A robot's forearm rolls on a hollow reducer, and this piece holds that reducer out in front of the elbow's gear casing; all positions are along the roll axis. The casing offers a face at 228 mm with a 170 mm bore and eight M8 on a 198 mm circle, while the reducer's fixed carrier, 116 mm across, seats at 302 mm and takes twelve M10 from behind on a 92 mm circle, and carries an O-ring that must seal 4 mm above that face. Round the carrier the reducer's case turns, 134 mm across from 312 mm and 156 mm across from 338 mm, a drive flange of 66 mm spins through the middle, a zero pointer needs two M3 threads 14 mm apart at 299 mm, on a flat 77 mm off the axis, two M4 threads 28 mm apart are wanted on the same side at 282 mm, and the joint bears 800 N·m of bending, in grease inside and dust outside, in every working cycle. 1,000 robots are made a year.

It is a short, thick tube with a web across it, open to both ends, so a steel mould can form it without sand cores. I cast it in A356 and turn it all over in two chuckings.

A spigot 5 mm long centres it in the casing, behind a flange 220 mm across and 14 mm thick. The web is 18 mm thick and bored to 70 mm, which leaves 2 mm round the spinning flange. In front of the web an 8 mm deep seat centres the carrier and gives the O-ring its wall.

Beyond the seat the bore opens to 138 mm and the tube ends at 336 mm. The turning case then has 2 mm of air, both round it and in front. Behind the web the wall is about 11 mm, and 800 N·m on that section gives less than 5 MPa. A flat milled on the side takes the pointer.

The part in build123d (millimetres):

```python
"""Elbow nose."""

import math
from typing import NamedTuple
from build123d import *

PITCH = {3: 0.5, 4: 0.7, 5: 0.8, 6: 1, 8: 1.25, 10: 1.5, 12: 1.75, 16: 2}
CLEAR = {3: 3.4, 4: 4.5, 5: 5.5, 6: 6.6, 8: 9, 10: 11, 12: 13.5, 16: 17.5}
SINK = {3: 6.5, 4: 8, 5: 10, 6: 11, 8: 15, 10: 18, 12: 20, 16: 26}
WASHERS = {6: (6.4, 12, 1.6), 12: (13, 24, 2.5)}  # ISO 7089


def sense(way):
    return -1 if way[0] == "-" else 1


def point(way, level, spot=(0, 0)):
    """A spot is (y, z) on faces square to X, (x, z) on faces square to Y and (x, y) on faces square to Z."""
    u, v = spot
    return Vector({"X": (level, u, v), "Y": (u, level, v), "Z": (u, v, level)}[way[-1]])


def seated(way, level, spot=(0, 0), turn=0):
    """The place of a round piece whose own z looks that way; its own x lies at the angle turn among the spots."""
    return Plane(point(way, level, spot), point(way, 0, polar(1, turn)), point(way, sense(way))).location


def polar(radius, angle, centre=(0, 0)):
    return centre[0] + radius * math.cos(math.radians(angle)), centre[1] + radius * math.sin(math.radians(angle))


def ring(diameter, count, start=0, centre=(0, 0)):
    return [polar(diameter / 2, start + 360 * k / count, centre) for k in range(count)]


def grid(us, vs):
    return [(u, v) for u in us for v in vs]


def shifted(spots, by):
    return [(u + by[0], v + by[1], *rest) for u, v, *rest in spots]


class Cut(NamedTuple):
    """A machined feature whose mouth lies at the level `at` and looks along `way`.
    face, strip: a round or slot-shaped flat at that level, under `depth` of stock. shelf: a strip beside a tall wall.
    seat: a flat-bottomed recess. notch: the same behind a flange, cut from the side. well: the same at the bottom of a deep box.
    fit: a finished seat with a lead-in. slot: a recess between two spots, with finished flanks.
    drill: a through hole. ream, tap: drilled `deep` if blind, else through."""
    kind: str
    way: str
    at: float
    spots: list
    d: float
    depth: float
    deep: float = 0
    pitch: float = 0


class Bolts(NamedTuple):
    """Cap screws across the joint at the level `face`. Their heads look along `way`, `grip` above it, in counterbores `sink` deep."""
    way: str
    face: float
    spots: list
    m: int
    length: int
    grip: float
    sink: float = 0
    washer: bool = False

    def on_washers(self):
        return self._replace(grip=self.grip + WASHERS[self.m][2], washer=True)

    def about(self, centre):
        return self._replace(spots=shifted(self.spots, centre))

    def holes(self):
        head = self.face + sense(self.way) * self.grip
        bores = [Cut("seat", self.way, head + sense(self.way) * self.sink, self.spots, SINK[self.m], self.sink)] if self.sink else []
        return [*bores, Cut("drill", self.way, head, self.spots, CLEAR[self.m], self.grip)]

    def from_below(self):
        """The clearance holes, drilled from the joint's face."""
        return Cut("drill", "+-"[sense(self.way) > 0] + self.way[1], self.face, self.spots, CLEAR[self.m], self.grip)

    def threads(self, through=0):
        depth = through or math.ceil(self.length - self.grip + 1.5 * PITCH[self.m])
        return [Cut("tap", self.way, self.face, self.spots, self.m, depth, 0 if through else depth + math.ceil(2 * PITCH[self.m]))]

    def places(self):
        return [seated(self.way, self.face + sense(self.way) * self.grip, spot) for spot in self.spots]


FLOOR = Location()
LEAD_IN = 0.5
SPIGOT = 0.06
CASING_FRONT = 228
NOSE_BOLTS = Bolts("+X", CASING_FRONT, ring(198, 8, 22.5), 8, 30, 14)
R_SEAT = 302
NOSE_WEB = 18
NOSE_FRONT = 336
R_FIXED_BOLTS = Bolts("-X", R_SEAT, ring(92, 12), 10, 35, NOSE_WEB)
ROLL_POINTER_BOLTS = Bolts("+Y", 77, grid((299,), (-7, 7)), 3, 6, 1.5)


def level(axis, at):
    return {"X": Plane.YZ.offset(at), "Y": Plane.XZ.offset(-at), "Z": Plane.XY.offset(at)}[axis]


def outline(plane, corners):
    """A closed sketch through corners (u, v) or (u, v, radius)."""
    clockwise = sum(a[0] * b[1] - a[1] * b[0] for a, b in zip(corners, [*corners[1:], corners[0]])) < 0
    with BuildSketch(plane, mode=Mode.PRIVATE) as sketch:
        Polygon(*[c[:2] for c in corners[::-1 if clockwise else 1]], align=None)
        for c in corners:
            if len(c) > 2 and c[2]:
                fillet(sketch.vertices().sort_by_distance((c[0], c[1], 0))[0], c[2])
    return sketch.sketch


def turned(axis, profile, centre=(0, 0), mode=Mode.ADD):
    """A profile of corners (radius, level) or (radius, level, fillet), revolved about an axis through the spot centre."""
    origin, along, out = point(axis, 0, centre), point(axis, 1), point(axis, 0, (1, 0))
    revolve(outline(Plane(origin, out, out.cross(along)), profile).faces(), Axis(origin, along), mode=mode)


def chamfered(profile, size=LEAD_IN, beyond=0):
    """The profile with a lead-in on each square outside corner, beyond a radius, that has room for one."""
    points, out = [Vector(*p) for p in profile], []
    for before, here, after in zip(points[-1:] + points, points, points[1:] + points[:1]):
        a, b = here - before, after - here
        if here.X > beyond and abs(a.dot(b)) < 1e-6 and a.cross(b).Z > 0 and min(a.length, b.length) > 2.5 * size:
            out += [here - a.normalized() * size, here + b.normalized() * size]
        else:
            out.append(here)
    return [(p.X, p.Y) for p in out]


def cutter(cut):
    """The room that one hole of a cut takes, with its mouth on z = 0."""
    r, depth = cut.d / 2, cut.depth
    if cut.kind == "face":
        wall = [(r, depth + 1), (r, 0)]
    elif cut.kind == "fit":
        wall = [(r + LEAD_IN, 0), (r, -LEAD_IN), (r, -depth)]
    elif cut.kind in ("seat", "notch", "well"):
        wall = [(r, 0), (r, -depth)]
    elif cut.deep:
        core = r - (0.15 if cut.kind == "ream" else (cut.pitch or PITCH[cut.d]) / 2)
        wall = [(r, 0), (r, -depth), (core, -depth), (core, -cut.deep), (0, -cut.deep - core * math.tan(math.radians(20)))]
    else:
        past = depth + {"tap": 2 * (cut.pitch or PITCH.get(cut.d, 0)), "ream": 2}.get(cut.kind, 0.5)
        wall = [(r, 0), (r, -past), (0, -past - r * math.tan(math.radians(20)))]
    with BuildPart(mode=Mode.PRIVATE) as hole:
        turned("Z", [(0, wall[0][1]), *wall, *([(0, wall[-1][1])] if wall[-1][0] else [])])
    return hole.part


def machine(cuts, frame=FLOOR):
    rooms = []
    for cut in cuts:
        if cut.kind in ("strip", "shelf", "slot"):
            a, b = (Vector(*spot) for spot in cut.spots)
            with BuildSketch(level(cut.way[1], cut.at), mode=Mode.PRIVATE) as swept:
                SlotCenterPoint((a + b) / 2, b, cut.d)
            rooms.append(extrude(swept.sketch, -cut.depth if cut.kind == "slot" else cut.depth + 1, dir=point(cut.way, sense(cut.way)), mode=Mode.PRIVATE))
        else:
            hole = cutter(cut)
            rooms += [seated(cut.way, cut.at, spot) * hole for spot in cut.spots]
    if rooms:
        add([frame * room for room in rooms], mode=Mode.SUBTRACT)


NOSE_PROFILE = chamfered([(85 - SPIGOT, CASING_FRONT - 5), (85 - SPIGOT, CASING_FRONT), (110, CASING_FRONT), (110, CASING_FRONT + 14), (86, CASING_FRONT + 14), (80, 250), (78, NOSE_FRONT),
                          (69, NOSE_FRONT), (69, R_SEAT + 8), (58, R_SEAT + 8), (58, R_SEAT), (35, R_SEAT), (35, R_SEAT - NOSE_WEB), (62, R_SEAT - NOSE_WEB), (68, R_SEAT - NOSE_WEB - 6), (70, CASING_FRONT - 5)])
NOSE_CUTS = [*NOSE_BOLTS.holes(), *R_FIXED_BOLTS.holes()]
NOSE_SIDE_CUTS = [Cut("strip", "+Y", ROLL_POINTER_BOLTS.face, [(306, 0), (330, 0)], 40, 3), *ROLL_POINTER_BOLTS.threads(), Cut("tap", "+Y", 79, grid((282,), (-14, 14)), 4, 6, 8)]

with BuildPart() as nose:
    turned("X", NOSE_PROFILE)
    machine([*NOSE_CUTS, *NOSE_SIDE_CUTS])

result = nose.part
```
